The underside of a robot's beam must be closed, so that grease from the drive inside doesn't fall on the work below. Two pillars with M5 threads hang from the beam, 150 mm left and right of its middle; from their lower ends and their row, the beam's rear cover has its inner face 54.8 behind, with M4 clearance holes 11 up at -200, 0 and 200 that need something to screw into. A carriage's wings cross the front edge 13.5 up, the lift's plate passes 87.5 in front, two screw heads on its back, from 3 below the pillars' ends to 4 up, pass 83.5 in front, and the columns are 456 apart. Behind that edge runs the carriage's own plate, its lower edge 2.5 up and its front face 78.5 in front. It bears only its own weight, and 150 are required each year.

This is a shallow pan: 1.21 mm DC01 steel, laser-cut, folded up at front and rear, and powder-coated. At 455.4 mm it fits between the columns with 0.3 mm at each end.

The front lip keeps grease in and stiffens the edge, which hangs 81.5 mm ahead of the pillars. It is 12 mm high outside, so its top stays 2.7 mm under the passing wings, and it stands 6 mm behind the lift's plate, but only 2 mm behind the two screw heads on that plate's back, so it can't move forward either. The carriage's plate passes 1.8 mm behind the lip and 2.5 mm above the pan's floor, so nothing may be folded inward or stand up there.

The rear lip lies against the inside of the rear cover. It is 19 mm high because it holds three clinched M4 nuts, 12.2 mm above the tray's underside; a thread cut in 1.21 mm sheet would have less than two turns. The cover's screws then tie both sheets together, and the tray is held along its rear as well as at the two 5.5 mm holes under the pillars.

The part in build123d (millimetres):

```python
"""Beam tray. x runs from the beam's middle, y to the rear and z up; the pillars' row is at y = 503, and their lower ends are at z = 367."""

import math
from functools import cache
from itertools import product as combinations_of
from build123d import *

RIGHT, LEFT, BACK, FRONT, UP, DOWN = (Vector(v) for v in ((1, 0, 0), (-1, 0, 0), (0, 1, 0), (0, -1, 0), (0, 0, 1), (0, 0, -1)))
SHEET, THIN, THICK = 1.52, 1.21, 3.04  # steel gauges
BEND_R = {SHEET: 1.6, THIN: 1.3, THICK: 3.2}  # inside radii
SHEET_R, THIN_R, THICK_R = (t + BEND_R[t] for t in (SHEET, THIN, THICK))  # outside radii
SEAM = 0.3  # gap where two sheets meet
CLEAR = {3: 3.4, 4: 4.5, 5: 5.5, 6: 6.6, 8: 9}
CLINCH = {3: (4.2, 6.3, 1.5), 4: (5.4, 7.9, 2)}  # hole, body, height
SHORT_PILLAR = 8
BED_W = 116
BED_PILLAR_X = 150
BED_PILLAR_Z = (-3.5, -44.5)
X_RAIL_Y = 458.5
X_Z = 433
COLUMN_IN = 228
BEAM_BOTTOM = X_Z - BED_W / 2 - SHORT_PILLAR - THIN
BEAM_X, BEAM_Y, BEAM_LIP = COLUMN_IN - SEAM, (421.5, 559), (13, 12)
BEAM_SCREW_X, BEAM_SCREW_Z = (-200, 0, 200), 378


def grid(xs, ys, zs):
    """Every point that the given coordinates make."""
    return [Vector(p) for p in combinations_of(*(v if isinstance(v, (list, tuple)) else [v] for v in (xs, ys, zs)))]


def both(v, mid=0):
    return (mid - v, mid + v)


def facing(spots, way):
    return [Plane(origin=p, z_dir=way).location for p in spots]


def block(x, y, z, mode=Mode.ADD):
    with Locations((sum(x) / 2, sum(y) / 2, sum(z) / 2)):
        Box(*(abs(b - a) for a, b in (x, y, z)), mode=mode)


def pins(spots, way, d, length, mode=Mode.ADD):
    with Locations(*facing(spots, way)):
        Cylinder(d / 2, length, align=(Align.CENTER, Align.CENTER, Align.MIN), mode=mode)


def drill(spots, way, d, depth):
    pins(spots, way, d, depth, Mode.SUBTRACT)


def set_back(inward, toward, t):
    return (t + BEND_R[t]) / math.tan(math.radians(inward.get_angle(toward) / 2))


def flange(a, b, inward, toward, height, t, ears=(0, 0)):
    """A bend and its leg along the outer corner a to b. The sheet runs inward from there, the leg toward; ears widen the leg to close a corner."""
    a, b, back = Vector(a), Vector(b), set_back(inward, toward, t)
    along, inside = (b - a).normalized(), (inward - toward * inward.dot(toward)).normalized()
    root, start = a + inward * back, a + toward * back
    centre = start + inside * (t + BEND_R[t])
    section = Face(Wire.make_polygon([start, start + inside * t, start + inside * t + (b - a), start + (b - a)]))
    revolve(section, Axis(centre, (start - centre).cross(root - centre)), 180 - inward.get_angle(toward))
    extrude(section, height - back, dir=toward)
    for end, way, ear in ((start, -along, ears[0]), (start + (b - a), along, ears[1])):
        if ear:
            low, high = end + toward * t, end + toward * (height - back)
            extrude(Face(Wire.make_polygon([low, high, high + inside * t, low + inside * t])), ear, dir=way)


@cache
def make_beam_tray():
    front, rear = BEAM_Y[0], BEAM_Y[1] - THIN
    with BuildPart() as tray:
        block(both(BEAM_X), (front + THIN_R, rear - THIN_R), (BEAM_BOTTOM, BEAM_BOTTOM + THIN))
        flange((-BEAM_X, front, BEAM_BOTTOM), (BEAM_X, front, BEAM_BOTTOM), BACK, UP, BEAM_LIP[1], THIN)
        flange((-BEAM_X, rear, BEAM_BOTTOM), (BEAM_X, rear, BEAM_BOTTOM), FRONT, UP, 19, THIN)
        drill(grid(both(BED_PILLAR_X), X_RAIL_Y - BED_PILLAR_Z[1], BEAM_BOTTOM), UP, CLEAR[5], THIN)
        drill(grid(BEAM_SCREW_X, rear, BEAM_SCREW_Z), FRONT, CLINCH[4][0], THIN)
    return tray.part


result = make_beam_tray()
```
